This end plate carries a 1.5 kW servo motor on its machine and holds the front shaft bearing. Distances run back from the mounting face: the machine has a 110 mm pilot bore in front of it and four M8 bolts on a 145 mm circle at 45 degrees, within a 130 mm square; the housing starts at 14 mm with a 120 H6 bore, widened to 122.3 mm over its first 2 mm for a 1.5 mm O-ring round the plate's register, and four M5 threads on a 136 mm circle, 14 degrees on from the bolts. A 25 × 62 × 17 bearing lies from 3.5 to 20.5 mm, clamped from behind by a retainer with three M4 threads on a 72 mm circle, whose screws enter from the front over 1 mm sealing washers, and a 42 × 6 mm shaft seal starts 4 mm in front of the face. The bearing brings 1,383 N across and up to 482 N along; coolant splashes the front, and 10,000 are needed a year.

Ribs, hollows and pockets at 10,000 a year point to die-cast A380, with 0.5 mm left on the faces that are turned. Bearing seat and housing register are turned from the same side, so they can share one holding.

The seat's floor touches the bearing only outside a diameter of 54 mm and steps back 0.5 mm inside it, clear of the turning inner ring. The hub ends at 20.3 mm, so the bearing stands 0.2 mm proud and the retainer clamps the ring, not the casting.

Behind the face the plate is hollow. Six ribs, just under 4 mm thick at the root, tie the hub with its 5 mm wall to the outer register and carry the side load outward. Six front pockets leave at least 3 mm before the bearing.

The M5 heads sit in edge notches 5.5 mm deep. With heads 5 mm high, they stay below the mounting face.

The part in build123d (millimetres):

```python
"""Front shield."""

import math
from build123d import *

FLANGE = 130  # 130 frame servo flange: spigot 110 h7, four holes of 9 on 145
FLANGE_R = 23
FLANGE_T = 14
EDGE_BREAK = 0.4
MOUNT_CIRCLE = 145
MOUNT_HOLE = 9
SPIGOT_D = 110
SPIGOT_H = 5
FACE_RECESS_D = 87
FACE_Z = -4
POCKET_R = (23.7, 36.4)
POCKET_RIB = 6
POCKET_FLOOR = 0
TIE_CIRCLE = 136  # the M5 screws of both shields
TIE_ANGLE = 59
TIE_HOLE = 5.6
TIE_NOTCH = 12.6
TIE_SEAT = 5.5
RETAINER_CIRCLE = 72
RETAINER_COUNTERBORE = 10
RETAINER_SEAT = 1  # a sealing washer lies under each screw's head
RETAINER_BORE = 54
RETAINER_GAP = 0.2  # the retainer bears on the bearing, clear of the hub, with 0.7 N m on each screw
STOCK = 0.5  # left on cast faces that are machined
SEAL = (25, 42, 6)  # DIN 3760 lip seal: shaft, bore, width
SEAL_LIP_D = 37
FRONT_BEARING = (25, 62, 17)  # 6305, sealed: over 20,000 hours at 2,000 rpm under the rated shaft loads
FRONT_HUB_R = FRONT_BEARING[1] / 2 + 5
FRONT_BEARING_Z = 3.5
FLOOR_RELIEF = 0.5  # the front seat's floor bears on the outer ring only, and steps back from the turning inner ring
RETAINER_Z = FRONT_BEARING_Z + FRONT_BEARING[2]
HUB_END = RETAINER_Z - RETAINER_GAP
FRONT_REGISTER = 120
REGISTER_PLAY = 0.03  # at the least: the bores are H6 and the registers h6


def polar(r, angle):
    return (r * math.cos(math.radians(angle)), r * math.sin(math.radians(angle)))


def outline(points, plane=Plane.XZ):
    """A closed outline through (u, v) or (u, v, corner radius); on the XZ plane it is a half section about z."""
    flat = [p[:2] for p in points]
    clockwise = sum((b[0] - a[0]) * (b[1] + a[1]) for a, b in zip(flat, flat[1:] + flat[:1])) > 0
    with BuildSketch(plane) as sketch:
        Polygon(*(flat[::-1] if clockwise else flat), align=None)
        for u, v, radius in (p for p in points if len(p) == 3):
            fillet(sketch.vertices().sort_by_distance((u, v, 0))[0], radius)
    return sketch.sketch


def panel(plane, u0, u1, v0, v1, radius=0):
    """A rectangle between limits."""
    with BuildSketch(plane) as sketch:
        with Locations(((u0 + u1) / 2, (v0 + v1) / 2)):
            if radius:
                RectangleRounded(abs(u1 - u0), abs(v1 - v0), radius)
            else:
                Rectangle(abs(u1 - u0), abs(v1 - v0))
    return sketch.sketch


def discs(plane, d, places=((0, 0),)):
    with BuildSketch(plane) as sketch:
        with Locations(*places):
            Circle(d / 2)
    return sketch.sketch


def level(z):
    return Plane.XY.offset(z)


def mouths(places, z, way):
    """Planes at the mouths of holes along z that open toward way."""
    return [Plane((x, y, z), z_dir=(0, 0, way)) for x, y in places]


CUT = Mode.SUBTRACT
MOUNT_PLACES = [polar(MOUNT_CIRCLE / 2, 45 + 90 * k) for k in range(4)]
TIE_PLACES = [polar(TIE_CIRCLE / 2, TIE_ANGLE + 90 * k) for k in range(4)]
RELIEF_PLACES = [polar(74.4, 52.6 + 90 * k) for k in range(4)]  # cored between screw and mounting hole
RETAINER_PLACES = [polar(RETAINER_CIRCLE / 2, 120 * k) for k in range(3)]


def shield_pockets():
    """Six pockets round the seal, which give way to the retainer screws."""
    with BuildSketch(level(FACE_Z - STOCK)) as pockets:
        Circle(POCKET_R[1])
        Circle(POCKET_R[0], mode=CUT)
        with PolarLocations(0, 3):
            Rectangle(FACE_RECESS_D, POCKET_RIB, mode=CUT)
        fillet(pockets.vertices(), 2.5)
        with Locations(*RETAINER_PLACES):
            Circle(RETAINER_COUNTERBORE / 2 + 1.1, mode=CUT)
    return pockets.sketch


def corner_pockets(plane, land, rim, screw_wall, inner_end):
    """Core out the corners of a shield between its rim and the land that closes the O-ring's groove, on both sides of each screw."""
    start, x = polar(land, 18.3), TIE_PLACES[0][0] - screw_wall
    long = [(*start, 1), (rim, start[1], 1), *inner_end]
    short = [(*start[::-1], 1), (x, math.sqrt(land ** 2 - x ** 2), 1), (x, rim, 1), (start[1], rim, 1)]
    with BuildSketch(plane) as pockets:
        for k in range(4):
            add([Rot(0, 0, 90 * k) * outline(points, Plane.XY) for points in (long, short)])
    return pockets.sketch


def front_corners(plane):
    land, rim = FRONT_REGISTER / 2 + 2.8, FLANGE / 2 - 2.3
    return corner_pockets(plane, land, rim, 8.7, [(rim, 44.4, 2), (48.6, 44.4, 3), (43.2, 51, 1), (*polar(land, 50), 1), (*polar(land, 34), 30)])


def front_shield_casting():
    parting, top = FLANGE_T + STOCK, HUB_END + STOCK
    register, bore = FRONT_REGISTER / 2 + STOCK, FRONT_BEARING[1] / 2 - STOCK
    with BuildPart() as shield:
        extrude(panel(level(parting), -FLANGE / 2, FLANGE / 2, -FLANGE / 2, FLANGE / 2, FLANGE_R), -parting - STOCK, taper=1.3)
        chamfer(shield.edges().group_by(Axis.Z)[0], STOCK + EDGE_BREAK)
        spigot, face, sunk = SPIGOT_D / 2 + STOCK, -SPIGOT_H - STOCK, FACE_Z - STOCK
        revolve(outline([(0, sunk), (FACE_RECESS_D / 2 - 0.6, sunk), (FACE_RECESS_D / 2 - 0.4, face), (spigot, face), (spigot + 0.3, 0),
                         (register + 0.3, parting - 1), (register, top), (0, top)]), Axis.Z)
        # the hollow behind the face, with six ribs and three screw bosses
        revolve(outline([(FRONT_HUB_R, top), (FRONT_HUB_R + 0.8, 4, 1.5), (41, 4, 1.5), (43, 0, 1.5), (50.5, 0, 1.5), (52.5, 4, 1.5), (57.2, 4, 1.5), (58, top)]), Axis.Z, mode=CUT)
        for k in range(6):
            extrude(Rot(0, 0, 30 + 60 * k) * panel(level(-1), FRONT_HUB_R - 1.5, 59, -2, 2), 13, taper=2.5)
        for k in range(3):
            extrude(Rot(0, 0, 120 * k) * panel(level(2), 21, RETAINER_CIRCLE / 2 + 5.4, -5.4, 5.4, 5.3), top - 2, taper=2)
        revolve(outline([(0, sunk), (SEAL[1] / 2 - 0.3, sunk), (SEAL[1] / 2 - 0.8, FACE_Z + SEAL[2] - STOCK), (SEAL_LIP_D / 2 - 0.6, FACE_Z + SEAL[2] - STOCK),
                         (SEAL_LIP_D / 2 - 0.4, FRONT_BEARING_Z + STOCK), (bore - 0.4, FRONT_BEARING_Z + STOCK), (bore + 0.2, top), (0, top)]), Axis.Z, mode=CUT)
        extrude(shield_pockets(), POCKET_FLOOR - sunk, taper=6, mode=CUT)
        extrude(discs(level(sunk), RETAINER_COUNTERBORE, RETAINER_PLACES), RETAINER_SEAT - sunk, taper=5, mode=CUT)
        extrude(discs(level(RETAINER_SEAT), 4.5, RETAINER_PLACES), top - RETAINER_SEAT, taper=-1.5, mode=CUT)
        x, y = TIE_PLACES[0]
        for k in range(4):  # a notch in each edge sinks the head of a shield screw
            notch = panel(level(-STOCK), x - TIE_NOTCH / 2, x + TIE_NOTCH / 2, y - TIE_NOTCH / 2, y + 20, TIE_NOTCH / 2 - 0.1)
            extrude(Rot(0, 0, 90 * k) * notch, TIE_SEAT + STOCK, taper=4, mode=CUT)
        extrude(discs(level(TIE_SEAT), TIE_HOLE, TIE_PLACES), parting - TIE_SEAT, taper=-2, mode=CUT)
        extrude(discs(level(parting), MOUNT_HOLE - 0.6, MOUNT_PLACES), -parting - STOCK, taper=2, mode=CUT)
        extrude(front_corners(level(parting)), -9.5, taper=2.5, mode=CUT)
        extrude(discs(level(parting), 3.6, RELIEF_PLACES), -8, taper=3, mode=CUT)
    return shield.part


FRONT_SHIELD_FACE = [(90, 0), (SPIGOT_D / 2, 0), (SPIGOT_D / 2, 0.5 - SPIGOT_H), (SPIGOT_D / 2 - 0.5, -SPIGOT_H)]
FRONT_SHIELD_SEAL = [(FACE_RECESS_D / 2 + 0.4, -SPIGOT_H), (FACE_RECESS_D / 2, 0.4 - SPIGOT_H), (FACE_RECESS_D / 2, FACE_Z), (SEAL[1] / 2 + 0.3, FACE_Z),
                     (SEAL[1] / 2, FACE_Z + 0.8), (SEAL[1] / 2, FACE_Z + SEAL[2]), (SEAL_LIP_D / 2 - 1, FACE_Z + SEAL[2])]
FRONT_SHIELD_BACK = [(90, FLANGE_T), ((FRONT_REGISTER - REGISTER_PLAY) / 2, FLANGE_T), ((FRONT_REGISTER - REGISTER_PLAY) / 2, HUB_END - 1), (FRONT_REGISTER / 2 - 0.5, HUB_END)]
FRONT_SHIELD_BORE = [(FRONT_BEARING[1] / 2 + 0.5, HUB_END), (FRONT_BEARING[1] / 2, HUB_END - 0.8), (FRONT_BEARING[1] / 2, FRONT_BEARING_Z),
                     (RETAINER_BORE / 2, FRONT_BEARING_Z), (RETAINER_BORE / 2, FRONT_BEARING_Z - FLOOR_RELIEF),
                     (SEAL_LIP_D / 2, FRONT_BEARING_Z - FLOOR_RELIEF), (SEAL_LIP_D / 2, FACE_Z + SEAL[2])]

with BuildPart() as shield:
    add(front_shield_casting())
    revolve(outline([*FRONT_SHIELD_FACE, *FRONT_SHIELD_SEAL, (0, FACE_Z + SEAL[2]), (0, -9), (90, -9)]), Axis.Z, mode=CUT)
    revolve(outline([*FRONT_SHIELD_BACK, *FRONT_SHIELD_BORE, (0, FACE_Z + SEAL[2]), (0, 25), (90, 25)]), Axis.Z, mode=CUT)
    with Locations(*mouths(MOUNT_PLACES, 0, -1)):
        CounterSinkHole(MOUNT_HOLE / 2, MOUNT_HOLE / 2 + EDGE_BREAK, counter_sink_angle=90)

result = shield.part
```
